The covers of a robot track rest on cross bars, and each bar is held at one side only, because the drive passes at the other. This part holds it.

- Below: the flat top of a painted steel beam, 310 above the floor, from 162 to 238 off the bed's centre line; rounded edges of radius 12 take the beam out to 150 and 250. It is welded there.
- Above: the bar's underside at 400. The bar is 50 wide and comes down on two M10 screws at 175.5 and 198.5 from the centre line.
- A guard's flange covers the beam from 216 outward.
- Load: 500 N from a person leaning on the cover's far edge, 334 beyond the centre line.
- 420 a year.

The load is small but far out. About the post's middle at 187, 500 N x 521 mm makes 260 N m, and all of it passes through two screws and a weld.

I use a solid S235 bar, 45 x 50 and 90 high. A tube would need a welded top plate for the threads; solid bar takes them directly, 24 deep. The 45 mm lies across the bed, from 164.5 to 209.5, so it clears the guard's flange by 6.5. When the bar tips about the post's inner edge, the screws pull at 11 and 34 mm, and the outer one sees about 6.6 kN, which an M10 bears easily. The 50 mm matches the bar's width.

The bar is sawn, then faced and tapped on top, because that face decides whether a cross bar half a metre long lies level. The sawn foot and the weld can still tilt it: 0.1 mm across the post's 45 mm puts the cover's far edge out by 1.2 mm. So each cross bar is tried with a level once the post is welded, and shimmed on the post where it needs it.

The part in CadQuery (millimetres):

```python
"""Cover post. The origin is the middle of its top face, 187 off the bed's centre line and 400 above the floor; x runs across the bed, z up."""

import cadquery as cq

PITCH = {2.5: 0.45, 3: 0.5, 4: 0.7, 5: 0.8, 6: 1, 8: 1.25, 10: 1.5, 12: 1.75, 16: 2}
BEAM_H = 250
BEAM_LOW = 60
BEAM_TOP = BEAM_LOW + BEAM_H
COVER_T = 3
COVER_TOP = 428
BEARER_W = 50
BEARER_T = 25
BEARER_LOW = COVER_TOP - COVER_T - BEARER_T
POST_W = 45
POST_SCREWS = (-11.5, 11.5)


def tapped(wp, d, depth):
    """A blind thread at each current place, drilled three pitches deeper."""
    return wp.cboreHole(round(d - PITCH[d], 1), d, depth, depth + 3 * PITCH[d])


post = (
    cq.Workplane("XY")
    .rect(POST_W, BEARER_W)
    .extrude(-(BEARER_LOW - BEAM_TOP))
    .faces(">Z")
    .workplane(origin=(0, 0, 0))
    .pushPoints([(x, 0) for x in POST_SCREWS])
)
post = tapped(post, 10, 24)

result = post
```
